Each keypad of a laboratory injector has twenty of these push keys, so we need 6,000 a year. A key stands on a circuit board over a small switch whose top is 5.05 mm above the board, and comes up through a 17.2 mm square opening in a panel 2.4 mm thick. The panel's outer face is 6.7 mm above the board. Keys are spaced 21 mm one way and 19.5 mm the other. The key must stay in place without screws or glue, return by itself, feel soft under a gloved finger, and not press the switch at rest.

A key that springs back and needs no fastening can be one piece of rubber. It is pressed from silicone, which at 6,000 a year pays for a multi-cavity mould.

The gap between board and panel is 4.3 mm, so the key has a skirt of that height, 19 mm square. It is wider than the opening and is held between the two, and it still leaves 0.5 mm to the next key. The cap is 16.6 mm square, 0.3 mm clear all round, and stands 1.6 mm above the panel's face. It tapers by 2 degrees and has a rounded top edge.

Underneath, a hollow 13.6 mm square makes room for the switch and leaves a roof 1.75 mm thick that gives under the finger. A stud of 3.5 mm hangs from the roof and ends 5.35 mm above the board, 0.3 mm short of the switch.

The part in build123d (millimetres):

```python
"""Grey key. A rubber key: its skirt is clamped between panel and board, and its stud presses the switch."""

from build123d import *

UP = (0, 0, 1)
CUT = Mode.SUBTRACT


def both(half, middle=0):
    """From one side to the other."""
    return (middle - half, middle + half)


CONSOLE_WALL = 3
KEY = 16.6
KEY_FLANGE = 19
KEY_WELL = 7.3
STUD_END = 5.35


def facing(at, way=UP, turn=None):
    """A place whose z axis points the given way."""
    return Location(Plane(at, x_dir=turn, z_dir=way))


def block(xs, ys, zs, r=0, along=Axis.Z, mode=Mode.ADD, at=Location()):
    """A block between limits, with its edges along one axis rounded."""
    with BuildPart() as bar:
        with Locations(tuple(sum(span) / 2 for span in (xs, ys, zs))):
            Box(*(abs(span[1] - span[0]) for span in (xs, ys, zs)))
        if r:
            fillet(bar.edges().filter_by(along), r)
    add(at * bar.part, mode=mode)


def bosses(d, length, way, points, mode=Mode.ADD):
    with Locations(*[facing(p, way) for p in points]):
        Cylinder(d / 2, length, align=(Align.CENTER, Align.CENTER, Align.MIN), mode=mode)


def key_body():
    skirt = KEY_WELL - CONSOLE_WALL
    with BuildPart() as key:
        block(both(KEY_FLANGE / 2), both(KEY_FLANGE / 2), (0, skirt), r=1.5)
        with BuildSketch(Plane.XY.offset(skirt)):
            RectangleRounded(KEY, KEY, 1.5)
        extrude(amount=CONSOLE_WALL + 1, taper=2)
        fillet(key.edges().group_by(Axis.Z)[-1], 0.8)
    return key.part


with BuildPart() as key:
    add(key_body())
    block(both(6.8), both(6.8), (0, STUD_END + 1.2), r=1.5, mode=CUT)
    bosses(3.5, 1.2, UP, [(0, 0, STUD_END)])

result = key.part
```
